This housing sits on the four arms of a folding drone and holds its autopilot, with a computer tray above. Measured from the middle of its underside, the arms run out at 45° to its front, their tops at z = 0. Each has M3 threads at radii 38 and 51 mm, and a locating tenon 8 × 7 × 2.6 mm at radius 46, set 11.5 mm to one side. Folded wheels come within 81 mm of the centre along each arm. The autopilot, 44 × 85 × 12.5 mm on 3 mm foam, has sockets on top and a card socket in its right side, 26 mm behind centre. The tray lies at z = 33 on M3 screws 85 mm square; the computer on it has its sockets toward the back. A holder with a 245 g battery hangs on the left face by two M3 screws, 18 mm apart at z = 20; a third holds its foot to a plate under the arms. Leads go down on both sides and out at the front. Yearly need: two.

The folded wheels set the outline. A 100 mm square with 4 mm corner radii reaches 69 mm along each arm, which leaves 12 mm to the rims.

I print it upright in PETG, open at the top, 52 mm high, with 3.5 mm walls and a 3 mm floor. Eight clearance holes and four tenon slots in the floor meet the arms. The slots have 0.3 mm of play all round, so the tenons guide the box on without jamming; the screws, with 0.2 mm round them in their holes, then set its place.

Corner posts 12 mm square rise to z = 33 and take the tray's inserts. Two ribs thicken the left wall to 5 mm, because the battery holder's inserts are 4 mm long.

The openings follow the leads: two 29 × 14 mm slots in the floor, a 74 × 28 mm window in front, a notch at the back for the computer's sockets, and a 22 × 14 mm port beside the card socket. Printed supports carry the front window's wide lintel.

CAD program (CadQuery, mm):

```python
"""Electronics box. Open box on the four arms: autopilot below, computer above."""

import cadquery as cq

STATIONS = range(4)
M3_CLEAR = 3.4
INSERT_HOLE_L = 6.5
M3_INSERT_D = 4
BEAM_W = 30
WINDOW_ROUND = 2
TOP_SCREWS_R = (38, 51)
TENON_R = 46
TENON_L = 8
TENON_W = 7
TENON_PLAY = 0.3
TENON_Y = (TENON_W - BEAM_W) / 2
BODY_TURN = 45
BOX_W, BOX_H, BOX_WALL, BOX_FLOOR, BOX_ROUND = 100, 52, 3.5, 3, 4
WINDOW_W, WINDOW_SILL, WINDOW_TOP = 74, 14, 42
PORT_W, PORT_SILL = 60, 36  # notch for the computer's sockets
CARD_PORT, CARD_PORT_Y, CARD_PORT_SILL = (22, 14), 26, 6  # for the autopilot's card and USB socket
POST_W, DECK_Z, DECK_SCREWS = 12, 33, 85
FLOOR_SLOT_X, FLOOR_SLOT_W, FLOOR_SLOT_L = 36, 14, 29
CORE_RIB_W = 8
CRADLE_SCREWS = 18
CRADLE_SCREW_Z = 20
CRADLE_BOSS = 5

box = cq.Workplane("XY").rect(BOX_W, BOX_W).extrude(BOX_H).edges("|Z").fillet(BOX_ROUND)
cavity = (
    cq.Workplane("XY", origin=(0, 0, BOX_FLOOR))
    .rect(BOX_W - 2 * BOX_WALL, BOX_W - 2 * BOX_WALL)
    .extrude(BOX_H)
    .edges("|Z")
    .fillet(BOX_ROUND - BOX_WALL)
)
box = box.cut(cavity)

# Corner posts for the deck, and ribs for the cradle's screws
posts = (
    cq.Workplane("XY", origin=(0, 0, BOX_FLOOR))
    .rarray(BOX_W - POST_W, BOX_W - POST_W, 2, 2)
    .rect(POST_W, POST_W)
    .extrude(DECK_Z - BOX_FLOOR)
    .edges("|Z")
    .fillet(BOX_ROUND)
)
ribs = (
    cq.Workplane("XY", origin=(-BOX_W / 2 + CRADLE_BOSS / 2, 0, 0))
    .rarray(1, CRADLE_SCREWS, 1, 2)
    .rect(CRADLE_BOSS, CORE_RIB_W)
    .extrude(CRADLE_SCREW_Z + CRADLE_BOSS)
)
box = box.union(posts).union(ribs)

window = (
    cq.Workplane("XZ", origin=(0, -BOX_W / 2, (WINDOW_SILL + WINDOW_TOP) / 2))
    .rect(WINDOW_W, WINDOW_TOP - WINDOW_SILL)
    .extrude(-BOX_WALL)
    .edges("|Y")
    .fillet(WINDOW_ROUND)
)
port = (
    cq.Workplane("XZ", origin=(0, BOX_W / 2, PORT_SILL + BOX_H / 2))
    .rect(PORT_W, BOX_H)
    .extrude(BOX_WALL)
    .edges("|Y")
    .fillet(WINDOW_ROUND)
)
card_port = (
    cq.Workplane("YZ", origin=(BOX_W / 2, CARD_PORT_Y, CARD_PORT_SILL + CARD_PORT[1] / 2))
    .rect(*CARD_PORT)
    .extrude(-BOX_WALL)
    .edges("|X")
    .fillet(WINDOW_ROUND)
)
box = box.cut(window).cut(port).cut(card_port)

floor_slots = (
    cq.Workplane("XY")
    .rarray(2 * FLOOR_SLOT_X, 1, 2, 1)
    .slot2D(FLOOR_SLOT_L, FLOOR_SLOT_W, 90)
    .extrude(BOX_FLOOR)
)
box = box.cut(floor_slots)

# Screw holes and tenon hole of one arm, turned to each station
arm_screws = cq.Workplane("XY").pushPoints([(r, 0) for r in TOP_SCREWS_R]).circle(M3_CLEAR / 2).extrude(BOX_FLOOR)
arm_tenon = (
    cq.Workplane("XY")
    .center(TENON_R, TENON_Y)
    .rect(TENON_L + 2 * TENON_PLAY, TENON_W + 2 * TENON_PLAY)
    .extrude(BOX_FLOOR)
)
for k in STATIONS:
    for tool in (arm_screws, arm_tenon):
        box = box.cut(tool.rotate((0, 0, 0), (0, 0, 1), 90 * k - BODY_TURN))

deck_inserts = (
    cq.Workplane("XY", origin=(0, 0, DECK_Z))
    .rarray(DECK_SCREWS, DECK_SCREWS, 2, 2)
    .circle(M3_INSERT_D / 2)
    .extrude(-INSERT_HOLE_L)
)
cradle_inserts = (
    cq.Workplane("YZ", origin=(-BOX_W / 2, 0, CRADLE_SCREW_Z))
    .rarray(CRADLE_SCREWS, 1, 2, 1)
    .circle(M3_INSERT_D / 2)
    .extrude(INSERT_HOLE_L)
)
box = box.cut(deck_inserts).cut(cradle_inserts)

result = box
```
